The visible top of a pool vacuum's floor head is needed 30,000 times a year, for sun and chlorinated water, and must let air out as the head floods. With x across, y rearward and z up from the floor (mm), it closes over a 2 mm base plate, underside at z 11, with ST2.9 × 22 screws at (±38, 29) and (±38, −28.5) seated at z 14.2 in towers up to z 26.5, whose tops have sockets 6.2 mm wide and 1.5 deep for this part's bosses, hooks at (±71.5, 52), edge notches at (±24, −85.5) and (±95, −20.5), and a hood up to z 33 before the neck; it also holds down 3 × 24 pins at z 14 for 28 mm wheels at (0, −80.5) and (±93.5, 16). The neck, 58 × 37 at its collar, turns on 12 mm stubs reaching x ±40.5 at y 3.5, z 26.5, leans back 8 to 78°, and at 8° presses forward with 743 N at z 37.8.

The 743 N at the neck's stop shapes the inside. A 24 mm wide lip turns down from the opening, and five ribs carry its load into the deck.

I mould it in ASA for sunlight, with a 2 mm wall and 3° of draft on the skirt. Behind the pivot a trough lets the neck lie down. Ribs close over the stubs, and a fork stands on each end of every wheel pin. The 6 mm bosses have 2.4 mm pilots, which give the screws about 2.4 diameters of full thread.

Two windows in the rear skirt take the hooks, and one slide forms both. The four front notches get plain keys, each a pair of thin ribs, so that no sink marks show. Eight vents of 3 to 5 mm let the air out.

The part in CadQuery (millimetres):

```python
"""Shell."""

import math
import cadquery as cq

WALL = 2.0
RIB = 1.0  # at the tip
BEARING_RIB = 1.2  # over a stub or an axle, or at the stop
DRAFT = 1.0
FINE_DRAFT = 0.6  # ribs, long cores and faces that fit
LEAD_IN = 0.4
PLAY = 0.2  # between mouldings
WIDE_PLAY = 0.3  # a side, round the sole
PIVOT_PLAY = 0.15  # a side
RIM_Z = 11.0  # the skirt's rim and the sole's underside, above the floor
SOLE_TOP = RIM_Z + WALL
STATIONS = [
    (0, -90.5, 29, 0, -67, 2.5, 2.5, 1),
    (13, -89, 29, 7, -65.5, 2.5, 2.5, 1),
    (26, -85, 29, 14, -61, 2.5, 2.5, 1),
    (41, -77, 29, 21.5, -53.5, 3, 3, 1),
    (57, -64.5, 29, 28.5, -44, 3.5, 3.5, 1.5),
    (72, -49.5, 29, 35, -32.5, 4, 4, 1.5),
    (86, -33, 29, 41, -19, 4.5, 4.5, 2),
    (97, -17.5, 29, 45.5, -4.5, 5, 5.5, 2),
    (105, -3, 29, 48.5, 8.5, 5, 6, 2),
    (109.5, 11, 28.5, 50, 18.5, 5, 6.5, 2),
    (108.5, 24, 28, 51, 27, 5, 7, 2),
    (101, 35.5, 28, 51.5, 34, 4.5, 7, 1.5),
    (89.5, 44, 29, 52, 39.5, 4.5, 7, 1),
    (77, 49.5, 30.5, 52, 44, 4, 7, 0.5),
    (66, 53, 32, 52, 47.5, 3.5, 6.5, 0.5),
    (58, 55.5, 33, 51, 50, 2.5, 5, 0.5),
    (50.5, 56.5, 34, 48.5, 51.5, 1.5, 3.5, 0.5),
    (42, 57, 34, 42, 52, 1.2, 3, 0.5),
    (30, 57, 34, 30, 52, 1.2, 3, 0.5),
    (16, 57, 34, 16, 52, 1.2, 3, 0.5),
    (0, 57, 34, 0, 52, 1.2, 3, 0.5),
]
SKIRT_DRAFT = 3.0
EDGE_ROUND = 4.5  # from the skirt to the deck
FOOT_BLEND = 7.0  # from the deck to the hump's flank
RIDGE = [(-96, 36.5), (-67, 40), (-43, 42), (-21, 44), (0, 45.5), (16, 46), (33, 45.5), (47, 43.5), (64, 39)]  # y, z of the hump's top
DISH = [(-40, 45, 50), (-24, 41.5, 55), (-8, 40, 78), (8, 41, 130), (24, 42, 220), (40, 40.5, 230), (56, 36, 215), (72, 30, 215)]  # y, lowest z, radius across
DISH_W = 98.0
OPENING_W, OPENING_FRONT, OPENING_R = 58.5, -15.5, 17.0
TROUGH_W, TROUGH_FRONT, TROUGH_R = 59.0, 20.0, 17.0
TROUGH_FLOOR, TROUGH_WALL = 15.0, 1.8  # the collar lies down on this floor
NOTCH_W, NOTCH_BACK, NOTCH_CORNER = 14.0, -83.5, 2.0
VENTS = [(12, -43, 5), (33, -21, 4), (45, 15.5, 3.5), (49, 47, 3)]  # x, y, diameter: air leaves here as the head floods
HOOKS = [(71.5, 52)]  # each wing of the sole snaps into a window of the rear skirt
HOOK_H = 2.5
KEYS = [(24, -85.5), (95, -20.5)]  # plain keys where a window would show, since the moulds have no lifters
KEY_W, KEY_DEPTH = 6.0, 1.2
LEDGES = [(35, -80.5), (76, -45), (102, -9), (109, 8), (94, 42), (54, 56)]  # the sole's edge bears on them
LEDGE_DEPTH = 3.0
STOP_W = 24.0  # the neck's front stop is a turned-down lip of the opening, which leads the pole's moment into the deck
STOP_LIP = [(-12.45, 34.8), (-12.7, 37.8), (-15.5, 39.6), (-18, 39.6), (-18, 38.5)]  # y, z; its face lies flat on the neck's foot
STOP_RIBS, STOP_RIB_PITCH, STOP_RIB_END = 5, 4.2, (-62, 38.5)  # they stand on the sole's hood, and run out under the deck
SCREW_X, SCREW_YS = 38.0, (29.0, -28.5)
BOSS_D, PILOT_D, PILOT_TOPS = 6.0, 2.4, (43.0, 39.5)
BOSS_SOCKET = 1.5
PIVOT_Y, PIVOT_Z = 3.5, 26.5
STUB_D = 12.0
STUB_END = 40.5
KEEPER_X, KEEPER_L = 32.6, 18.0  # a second rib holds each stub down close to the barrel
JAW_Y = 6.5  # a cross rib before and behind each stub takes the stop's reaction along its whole length
MOUTH_FRONT = -19.0
HOOD_TOP = 33.0
WHEEL_D = 28.0
AXLE_D, AXLE_L, AXLE_PLAY = 3.0, 24.0, 0.2  # ISO 2338 pin, 23.5 to 24.5 long
AXLE_Z = WHEEL_D / 2
NOSE_AXLE_Y, REAR_AXLE_Y, TRACK = -80.5, 16.0, 187.0
BED_L = AXLE_L + 0.8
FORK_X, FORK_W, FORK_WEB = 9.4, 8.0, 6.0  # a fork of the shell stands on each end of the axle and carries the load
WHEELS = [(0, NOSE_AXLE_Y), (TRACK / 2, REAR_AXLE_Y), (-TRACK / 2, REAR_AXLE_Y)]


def slope(degrees):
    return math.tan(math.radians(degrees))


def both_sides(spots):
    return [(side * x, y) for x, y in spots for side in (1, -1)]


def block(x0, x1, y0, y1, z0, z1):
    """A rib that starts at z0 and widens toward z1."""
    width, depth, growth = abs(x1 - x0), abs(y1 - y0), 2 * (z1 - z0) * slope(FINE_DRAFT)
    return (
        cq.Workplane("XY", origin=((x0 + x1) / 2, (y0 + y1) / 2, z0))
        .rect(width, depth)
        .workplane(offset=z1 - z0)
        .rect(width + growth, depth + growth)
        .loft(ruled=True)
    )


def post(x, y, d, z0, z1, draft=FINE_DRAFT):
    """A round post that narrows toward z1, or widens if the draft is negative."""
    return cq.Solid.makeCone(d / 2, d / 2 - (z1 - z0) * slope(draft), z1 - z0, cq.Vector(x, y, z0), cq.Vector(0, 0, 1))


def across(outline, x0, x1):
    """An outline of (y, z) points, drawn out along x."""
    return cq.Workplane("YZ", origin=(x0, 0, 0)).polyline(outline).close().extrude(x1 - x0)


def ring(half):
    """A closed curve from its right half; it starts in the middle of the rear edge."""
    points = [*half[::-1], *(cq.Vector(-p.x, p.y, p.z) for p in half[1:-1])]
    return cq.Wire.assembleEdges([cq.Edge.makeSpline(points, periodic=True, parameters=list(range(len(points) + 1)))])


def headings(half):
    """The direction of a ring at each of its stations, from the nose toward the rear."""
    run = [cq.Vector(-half[1].x, half[1].y, half[1].z), *half, cq.Vector(-half[-2].x, half[-2].y, half[-2].z)]
    return [(after - before).normalized() for before, after in zip(run, run[2:])]


def inward(half):
    return [cq.Vector(-h.y, h.x, 0).normalized() for h in headings(half)]


def rim(inset=0.0, z=RIM_Z):
    points = [cq.Vector(x, y, z) for x, y, *_ in STATIONS]
    return [p + n * inset for p, n in zip(points, inward(points))]


def on_rim(spots):
    """Places on the rim, on both sides: x runs along it and y inward."""
    edge, places = ring(rim()).Edges()[0], []
    samples = [(k / 100, edge.positionAt(k / 100)) for k in range(100)]
    for x, y in both_sides(spots):
        spot = cq.Vector(x, y, RIM_Z)
        near = min(samples, key=lambda sample: (sample[1] - spot).Length)[0]
        low, high = near - 0.01, near + 0.01
        for _ in range(40):  # closes in on the nearest point
            t = (low + high) / 2
            if (spot - edge.positionAt(t)).dot(edge.tangentAt(t)) > 0:
                low = t
            else:
                high = t
        p = edge.positionAt(t)
        places.append(cq.Location(cq.Plane((p.x, p.y, 0), edge.tangentAt(t) * -1.0, (0, 0, 1))))
    return places


def height_at(curve, y):
    """The z of a curve that runs toward +y, at the given y."""
    low, high = 0.0, 1.0
    for _ in range(40):
        t = (low + high) / 2
        if curve.positionAt(t).y < y:
            low = t
        else:
            high = t
    return curve.positionAt(t).z


def hull_profiles():
    """For each station, points and slopes from the top of the skirt over the rounded edge, the deck and the hump's flank."""
    ridge = cq.Edge.makeSpline([cq.Vector(0, y, z) for y, z in RIDGE])
    foot, crest = rim(), [cq.Vector(x, y, height_at(ridge, y)) for _, _, _, x, y, *_ in STATIONS]
    up, profiles = cq.Vector(0, 0, 1), []
    for base, n, top, m, (_, _, edge_z, _, _, run, drop, crown) in zip(foot, inward(foot), crest, inward(crest), STATIONS):
        skirt = up + n * slope(SKIRT_DRAFT)
        edge, valley = base + skirt * (edge_z - RIM_Z), top - m * run - up * drop
        middle = (edge + valley) * 0.5 + up * crown
        shoulder = edge + (middle - edge) * min(EDGE_ROUND / (middle - edge).dot(n), 0.6)
        blend = valley + (middle - valley) * min(FOOT_BLEND / (middle - valley).Length, 0.6)
        spans = [(edge - skirt * EDGE_ROUND, edge, shoulder), (shoulder, middle, blend), (blend, valley, top + (top - valley) * 0.15)]
        steps = [(span, k / 4) for i, span in enumerate(spans) for k in range(bool(i), 5)]
        profiles.append([(a * (1 - t) ** 2 + b * (2 * t * (1 - t)) + c * (t * t), (b - a) * (1 - t) + (c - b) * t) for (a, b, c), t in steps])
    return profiles


def hull(wall):
    """Skirt, deck and flank as one body, or the room that lies a wall's thickness inside them and runs past the rim."""
    levels = []
    for level in zip(*hull_profiles()):
        points = [p for p, _ in level]
        levels.append([p - h.cross(rise).normalized() * wall for (p, rise), h in zip(level, headings(points))])
    rings = [ring(points) for points in levels]
    bottom, top = ring(rim(wall, RIM_Z - wall * slope(SKIRT_DRAFT))), ring([cq.Vector(p.x, p.y, 55) for p in levels[-1]])
    bands = [[bottom, rings[0]], rings[0:5], rings[4:9], rings[8:13], [rings[-1], top]]
    faces = []
    for band in bands:
        skin = cq.Solid.makeLoft(band, len(band) == 2)
        faces.extend(face for face in skin.Faces() if face.geomType() != "PLANE")
    ends = [cq.Face.makeFromWires(bottom), cq.Face.makeFromWires(top)]
    return cq.Solid.makeSolid(cq.Shell.makeShell([ends[0], *faces, ends[1]])).fix()


def dish(wall):
    """The shallow bowl round the neck."""
    half, sections = DISH_W / 2, []
    for y, low, radius in DISH:
        z, rise = low - wall, half**2 / (2 * radius)
        bowl = cq.Edge.makeBezier([cq.Vector(-half, y, z + rise), cq.Vector(0, y, z - rise), cq.Vector(half, y, z + rise)])
        corners = [(half, y, z + rise), (half, y, 80), (-half, y, 80), (-half, y, z + rise)]
        sides = cq.Wire.makePolygon([cq.Vector(*corner) for corner in corners])
        sections.append(cq.Wire.assembleEdges([bowl, *sides.Edges()]))
    return cq.Solid.makeLoft(sections)


def trough(wall):
    """The channel behind the pivot, into which the neck lies down."""
    half, floor, high = TROUGH_W / 2 + wall, TROUGH_FLOOR - wall, 40
    low_half, high_half = half - TROUGH_R * slope(DRAFT), half + (high - TROUGH_R) * slope(DRAFT)
    channel = (
        cq.Workplane("XZ", origin=(0, TROUGH_FRONT - 3, 0))
        .polyline([(-low_half, floor), (low_half, floor), (high_half, floor + high), (-high_half, floor + high)])
        .close()
        .extrude(-60)
        .edges("|Y")
        .edges("<Z")
        .fillet(TROUGH_R + wall)
    )
    front, lean = TROUGH_FRONT + (1 if wall else -1), slope(DRAFT)
    behind = [(front + lean, floor - 1), (90, floor - 1), (90, floor + high + 1), (front - (high + 1) * lean, floor + high + 1)]
    return channel.intersect(across(behind, -50, 50))


def shell_body(wall=0.0):
    top = [(y, z - wall) for y, z in RIDGE]
    above = (
        cq.Workplane("YZ")
        .spline(top)
        .lineTo(top[-1][0], 70)
        .lineTo(top[0][0], 70)
        .close()
        .extrude(70, both=True)
    )
    return cq.Workplane(obj=hull(wall)).cut(above).cut(dish(wall)).cut(trough(TROUGH_WALL if wall else 0))


def stub_seat():
    """Half of a plain bearing for the stubs, open downward, with a lead-in."""
    r = STUB_D / 2 + PIVOT_PLAY
    return (
        cq.Workplane("YZ", origin=(0, PIVOT_Y, PIVOT_Z))
        .circle(r)
        .extrude(50, both=True)
        .polyline([(-r - 0.8, -1), (r + 0.8, -1), (r - 0.4, 1.5), (-r + 0.4, 1.5)])
        .close()
        .extrude(50, both=True)
    )


def axle_seat():
    """Half of a seat for an axle, open downward, with a lead-in."""
    r = (AXLE_D + AXLE_PLAY) / 2
    z, flare = AXLE_Z + AXLE_D / 2 - r, [(r + 0.02, 0.6), (r + LEAD_IN, 1.3), (r + LEAD_IN + 0.2, 2)]
    return (
        cq.Workplane("YZ", origin=(0, 0, z))
        .moveTo(r, 0)
        .threePointArc((0, r), (-r, 0))
        .polyline([*((-y, -h) for y, h in flare), *((y, -h) for y, h in flare[::-1])], includeCurrent=True)
        .close()
        .extrude(BED_L / 2, both=True)
    )


def axle_forks():
    """Two forks with their webs, which stand on the sole and over the axle's ends."""
    half = BEARING_RIB / 2
    return (
        block(FORK_X - half, FORK_X + half, -FORK_W / 2, FORK_W / 2, SOLE_TOP, 40)
        .union(block(FORK_X, FORK_X + FORK_WEB, -RIB / 2, RIB / 2, AXLE_Z + AXLE_D / 2 + PLAY, 40))
        .cut(axle_seat())
        .mirror("YZ", union=True)
    )


def front_stop():
    """The lip that the neck's foot meets, and the ribs that tie it to the deck."""
    (face, low), (_, high), half, foot = *STOP_LIP[:2], BEARING_RIB / 2, HOOD_TOP + PLAY / 4
    outline = [(face - 0.8, low + 1), (face - 1, foot), (MOUTH_FRONT - WALL, foot), STOP_RIB_END, (STOP_RIB_END[0], 45), (OPENING_FRONT - 1, 45), (OPENING_FRONT - 1, high)]
    rib = across(outline, -WALL, WALL).intersect(block(-half, half, STOP_RIB_END[0] - 1, 0, HOOD_TOP, 50))
    stop = across(STOP_LIP, -STOP_W / 2, STOP_W / 2)
    for i in range(STOP_RIBS):
        stop = stop.union(rib.translate(((i - (STOP_RIBS - 1) / 2) * STOP_RIB_PITCH, 0, 0)))
    return stop


def shell_room():
    """The hollow of the shell, less what stands in it"""
    half, boss_end = BEARING_RIB / 2, PIVOT_Z - BOSS_SOCKET
    # a rib from boss to boss, a keeper and two jaws close each stub's bearing
    inside = block(SCREW_X - half, SCREW_X + half, *SCREW_YS, PIVOT_Z + PLAY, 50)
    inside = inside.union(block(KEEPER_X - half, KEEPER_X + half, PIVOT_Y - KEEPER_L / 2, PIVOT_Y + KEEPER_L / 2, PIVOT_Z + PLAY, 50))
    for y in (PIVOT_Y - JAW_Y, PIVOT_Y + JAW_Y):
        inside = inside.union(block(KEEPER_X, STUB_END, y - half, y + half, PIVOT_Z + PLAY, 50))
    inside = inside.cut(stub_seat()).mirror("YZ", union=True)
    for y, top in zip(SCREW_YS, PILOT_TOPS):
        for x in (SCREW_X, -SCREW_X):
            inside = (
                inside.union(post(x, y, BOSS_D, boss_end, 50, -FINE_DRAFT))
                .cut(post(x, y, PILOT_D, boss_end, top))
                .cut(post(x, y, PILOT_D + 2 * LEAD_IN, boss_end, PIVOT_Z + 0.5, DRAFT))  # leads the screw in, and spares the boss's end
            )
    inside = inside.union(front_stop())
    forks = axle_forks()
    for x, y in WHEELS:
        inside = inside.union(forks.translate((x, y, 0)))
    for place in on_rim(KEYS):
        for side in (1, -1):  # each key is a pair of thin ribs, which leave no sink on the gloss
            key = block(side * (KEY_W / 2 - RIB), side * KEY_W / 2, 1, WALL + KEY_DEPTH, RIM_Z, 36)
            inside = inside.union(key.val().moved(place))
    ledge = block(-RIB / 2, RIB / 2, 1, WALL + LEDGE_DEPTH, SOLE_TOP, 42)
    for place in on_rim(LEDGES):
        inside = inside.union(ledge.val().moved(place))
    return shell_body(WALL).cut(inside)


def shell_openings():
    """The neck's opening, the eight vents and the nose wheel's notch."""
    cuts = (
        cq.Workplane("XY", origin=(0, (OPENING_FRONT + TROUGH_FRONT) / 2, 30))
        .rect(OPENING_W, TROUGH_FRONT - OPENING_FRONT)
        .extrude(20)
        .edges("|Z and <Y")
        .fillet(OPENING_R)
    )
    for x, y, d in VENTS:
        cuts = cuts.union(cq.Workplane("XY", origin=(0, 0, 30)).pushPoints([(x, y), (-x, y)]).circle(d / 2).extrude(20))
    cuts = cuts.cut(front_stop())
    length, width, height = 30.4, NOTCH_W + 0.4, 40 - (RIM_Z - 1)
    shrink = 2 * height * slope(FINE_DRAFT)
    notch = (
        cq.Workplane("XY", origin=(0, NOTCH_BACK - 15, RIM_Z - 1))
        .slot2D(length, width, 90)
        .workplane(offset=height)
        .slot2D(length - shrink, width - shrink, 90)
        .loft(ruled=True)
    )
    # the notch's lower corners are round
    corners = (
        cq.Workplane("XZ", origin=(0, NOTCH_BACK - 1, RIM_Z + (NOTCH_CORNER - 1) / 2))
        .rect(NOTCH_W + 2 * NOTCH_CORNER, NOTCH_CORNER + 1)
        .extrude(10)
    )
    rounds = (
        cq.Workplane("XZ", origin=(0, NOTCH_BACK - 1, 0))
        .pushPoints(both_sides([(NOTCH_W / 2 + NOTCH_CORNER, RIM_Z + NOTCH_CORNER - 0.1)]))
        .circle(NOTCH_CORNER)
        .extrude(10)
    )
    return cuts.union(notch).union(corners.cut(rounds))


def hook_windows():
    """Drawn out straight to the rear."""
    half, top = KEY_W / 2 + PLAY, SOLE_TOP + HOOK_H + WIDE_PLAY
    corners = [(-half, SOLE_TOP), (half, SOLE_TOP), (half, top), (-half, top)]
    sill = cq.Wire.makePolygon([cq.Vector(x, WALL + 0.5, z) for x, z in corners], close=True)
    return [cq.Solid.extrudeLinear(sill.moved(place), [], cq.Vector(0, 15, 0)) for place in on_rim(HOOKS)]


shell = shell_body().cut(shell_room()).cut(shell_openings())
for window in hook_windows():
    shell = shell.cut(window)

result = shell
```
